Three fingers of a prosthetic hand end in the same tip, which makes 150 a year. The tip swings from 6 to 76° on a 3 mm steel pin, which is the datum. The pin is fixed in two cheeks 10.9 mm apart, with a hollow of 6.3 mm radius between them. A return spring 5.2 mm across and 5.4 mm long sits round the pin, and its 6.2 mm leg pushes the tip open. A 0.8 mm cord arrives 3.4 mm to the palm side of the pin and pulls with up to 50 N. It ends here in a knot behind a brass bead 3.3 mm across and 2 mm long. The knot is tied last, with the finger already assembled. The tip should end 20 to 25 mm past the pin and feel smooth to the touch. It may be left in a car at 70 °C.

The knot is tied last, so it has to be reached from outside. A pocket 3.6 mm across and 5.5 mm deep opens at the very end of the tip. The bead sits on its floor and can't enter the cord's 2 mm channel. At 50 N it presses on about 4.5 mm² of plastic, or 11 MPa, which ABS bears.

ABS also stands the heat, and 150 a year suits printing. The tip lies on a flat 6.2 mm to the palm side of its axis, so its layers run lengthwise and the flat serves as the finger's pad. As printed, the tip isn't smooth enough: the layers leave ridges on its back and dome that a hand can feel. So its outside is sanded until they are gone, and the pocket's rim with it, before the finger is assembled; the ball and the stop faces beside it stay as printed, to keep the tip's fit and its swing.

It ends 22 mm past the pin in a dome of 6.6 mm radius. At the hinge a ball 10.3 mm wide leaves 0.3 mm to each cheek. The ball is slotted 5.6 mm wide for the spring and cord, and its hole is reamed to 3.2 mm so that it turns freely on the pin.

The model, in build123d:

```python
"""Fingertip. After printing, its outside and the pocket's rim are sanded smooth; ball and stop faces stay as printed."""

import math
from collections import namedtuple
from build123d import *

UP = (Align.CENTER, Align.CENTER, Align.MIN)
Hinge = namedtuple("Hinge", "head straight bent arm pin window", defaults=[False])
knuckle = Hinge(10.6, 0, 90, 5.3, None)
large_hinge = Hinge(10.4, 8, 108, 3.8, 20, True)
medium_hinge = Hinge(9.4, 8, 108, 3.8, 18, True)
end_hinge = Hinge(8.6, 6, 76, 3.4, 16)
small_hinge = Hinge(8.1, 6, 76, 3.4, 16)
play, rough = 0.3, 0.2  # between printed faces that pass each other; more where one is printed on support
cup_wall = 2.6  # head radius less ball radius, before the play
tongue, cheek = 0.6, 0.68  # a ball's half width and a cheek's radius, as shares of the head radius
ball_flat = 1.1  # off the ball's palm side
shoulder = 0.8  # a segment starts this much under the head radius
pad = 2.4  # the flat on a segment's palm side lies this much under it
pin_free = 3.2
spring_slot = 5.6
ball_slot = 6.7
tendon_hole = 2
tendon_flare = 3.2
knot_d, knot_depth, knot_drop = 3.6, 5.5, 1.5  # pocket in each tip, where the tendon's length is set
leg_angle = 80
leg_seat = 2.6
Finger = namedtuple("Finger", "pair outer twist lengths hinges")
fingers = {"index": Finger("upper", True, 17, (43, 29, 22), (knuckle, large_hinge, end_hinge)),
           "middle": Finger("upper", False, -1, (48, 29, 22), (knuckle, large_hinge, end_hinge)),
           "ring": Finger("lower", False, -4, (44, 23, 22), (knuckle, medium_hinge, end_hinge)),
           "little": Finger("lower", True, -16, (35, 19, 18), (knuckle, medium_hinge, small_hinge))}
tip_taper = 2


def polar(r, a):
    return r * math.cos(math.radians(a)), r * math.sin(math.radians(a))


def bevel(hinge):
    """Each segment's palm side is cut back to this angle from its axis: the two faces meet when the hinge is bent."""
    return (180 - hinge.bent) / 2


def sector(start, end, half, r=40):
    with BuildPart() as part:
        with BuildSketch():
            Polygon((0, 0), *(polar(r, start + (end - start) * k / 4) for k in range(5)), align=None)
        extrude(amount=half, both=True)
    return part.part


def ball(r, half, flat=-play):
    with BuildPart() as part:
        Sphere(r)
        with Locations((0, flat - r)):
            Box(3 * r, 3 * r, 2 * half, align=(Align.CENTER, Align.MIN, Align.CENTER), mode=Mode.INTERSECT)
    return part.part


def ball_pocket(hinge, depth):
    """For the spring's coil, its short leg, which bears on the roof, and the tendon."""
    lean, hood = math.radians(hinge.bent - leg_angle), leg_seat + 2 * play
    roof = [(x, leg_seat / math.cos(lean) + x * math.tan(lean)) for x in (depth, 1)]
    back = [(2.5, 13), (-13, 13)] if hinge.window else [(0, hood), (-13, hood - 13 * math.tan(math.radians(hinge.straight)))]
    with BuildPart() as part:
        with BuildSketch():
            Polygon(*roof, *back, (-13, -13), (depth, -13), align=None)
            Circle(leg_seat + play)
        extrude(amount=spring_slot / 2, both=True)
    return part.part


def cheek_room(hinge):
    with BuildPart() as part:
        Cylinder(cheek * hinge.head + play + rough, 30)
        Box(40, 40, 2 * tongue * hinge.head, mode=Mode.SUBTRACT)
    return part.part


def channel(start, end, end_d=tendon_flare):
    """A tendon's way between two points, flared at its mouths."""
    way = Vector(end) - Vector(start)
    r, length = tendon_hole / 2, way.length
    with BuildPart() as part:
        with BuildSketch(Plane.XZ):
            Polygon((0, -0.6), (tendon_flare / 2, -0.6), (r, 1.4), (r, length - 1.4), (end_d / 2, length + 0.6), (0, length + 0.6), align=None)
        revolve(axis=Axis.Z)
    return part.part.moved(Plane(start, z_dir=way).location)


def add_ball(hinge):
    add(sector(-170, -bevel(hinge), 20), mode=Mode.SUBTRACT)
    add(cheek_room(hinge), mode=Mode.SUBTRACT)
    add(ball(hinge.head - cup_wall - rough, tongue * hinge.head, ball_flat - rough))
    add(ball_pocket(hinge, ball_slot), mode=Mode.SUBTRACT)
    Cylinder(pin_free / 2, 30, mode=Mode.SUBTRACT)


def add_pad(depth):
    with Locations((0, -depth, 0)):
        Box(150, 20, 40, align=(Align.CENTER, Align.MAX, Align.CENTER), mode=Mode.SUBTRACT)


def knot_ends(hinge, length):
    return Vector(ball_slot, -hinge.arm), Vector(length - knot_depth, -knot_drop)


def tip(length, hinge, end_r):
    r0 = hinge.head - shoulder
    with BuildPart() as part:
        with BuildSketch():
            with BuildLine():
                dome = CenterArc((length - end_r, 0), end_r, 0, 80)
                TangentArc(dome @ 1, (0, r0), tangent=dome % 1)
                Polyline((0, r0), (0, 0), (length, 0))
            make_face()
        revolve(axis=Axis.X)
        add_ball(hinge)
        add_pad(hinge.head - pad)
        start, knot = knot_ends(hinge, length)
        add(channel(start, knot, tendon_hole + 0.4), mode=Mode.SUBTRACT)
        with Locations(Plane(knot, z_dir=(1, 0, 0))):
            Cylinder(knot_d / 2, 2 * knot_depth, align=UP, mode=Mode.SUBTRACT)
    return part.part


name = "middle"

finger = fingers[name]

result = tip(finger.lengths[2], finger.hinges[2], finger.hinges[2].head - tip_taper)
```
